- Insulates one side of a motor coil from the steel tooth and yoke, and from the coil on the next tooth, which may belong to another phase. 230 V supply.
- Datum: motor axis, tooth along +x, stack from z = 0 to 25.5.
- The tooth's flank lies at y = 3.3, from x = 20.3 to 33. The yoke's flat face is at x = 33 and ends at the joint plane, 15 degrees from the tooth's centre line.
- The coil fills x = 22 to 32.5 and is wound after this part is in, so the slot must be open then.
- Plastic saddles continue the tooth's flank past both ends of the stack.
- Winding temperature up to 130 C.
- Every 0.1 mm here costs copper.
- 24 a motor, 240,000 a year.

A moulded lining would need thicker walls and take copper's room. PPSU film of 0.25 mm stays firm well above 130 C, and is cut on a steel-rule die and creased twice.

The three panels follow the slot without a seam: along the tooth's flank, across the yoke, and back along the joint plane as a flap. The flap stays open for winding and then closes over the coil. It lies 0.03 mm short of the joint plane, so neighbouring teeth slide past each other and two layers, 0.5 mm of film, part their coils.

The liner is 30.5 mm long. It stands 2.5 mm past each end of the stack and laps the saddles, so wire can't reach steel at the corner. The creases have a 0.25 mm inner radius.

The part in FreeCAD (millimetres):

```python
"""Slot liner."""

import FreeCAD as App
import Part
from FreeCAD import Vector
from math import cos, pi, radians, sin, tan

DRAFT = 1.5
TEETH = 12
SHEETS = 51
SHEET_T = 0.5
STACK_L = SHEETS * SHEET_T
TOOTH_W = 6.6
TOOTH_X = 20.3
YOKE_X = 33
LINER_T, LINER_LAP, FLAP_X, FLAP_GAP = 0.25, 2.5, 21, 0.03  # the liner stands LINER_LAP past each end of the stack


def lean(height, angle=DRAFT):
    return height * tan(radians(angle))


def outline(corners, z=0.0):
    """A face through corners (u, v), or (u, v, radius) where one is rounded."""
    points = [Vector(c[0], c[1], z) for c in corners]
    bends = []
    for i, (corner, point) in enumerate(zip(corners, points)):
        if len(corner) == 2:
            bends.append([point])
            continue
        radius = corner[2]
        back = (points[i - 1] - point).normalize()
        ahead = (points[(i + 1) % len(points)] - point).normalize()
        half = back.getAngle(ahead) / 2
        start = point + back * (radius / tan(half))
        middle = point + (back + ahead).normalize() * (radius / sin(half) - radius)
        end = point + ahead * (radius / tan(half))
        bends.append([start, middle, end])
    edges = []
    for i, bend in enumerate(bends):
        edges.append(Part.LineSegment(bends[i - 1][-1], bend[0]).toShape())
        if len(bend) == 3:
            edges.append(Part.Arc(*bend).toShape())
    return Part.Face(Part.Wire(edges))


def on_joint(radius, side, out=0.0):
    """A point on the face where two segments meet, or so far past it, counterclockwise."""
    a = side * pi / TEETH
    return radius * cos(a) - out * sin(a), radius * sin(a) + out * cos(a)


def liner_line(depth):
    """Corners of the liner's section, so far under its outer face: tooth flank, yoke, and the flap that closes over the coil and parts it from the next phase."""
    x, y, off = YOKE_X - depth, TOOTH_W / 2 + depth, FLAP_GAP + depth
    return [(TOOTH_X, y), (x, y), (x, lean(x, 180 / TEETH) - off / cos(pi / TEETH)), on_joint(FLAP_X / cos(pi / TEETH), 1, -off)]


outer, inner = ([a, (*b, 2 * LINER_T - depth), (*c, 2 * LINER_T - depth), d] for depth in (0, LINER_T) for a, b, c, d in [liner_line(depth)])
liner = outline(outer + inner[::-1], -LINER_LAP).extrude(Vector(0, 0, STACK_L + 2 * LINER_LAP))

result = liner
Part.show(result)
```
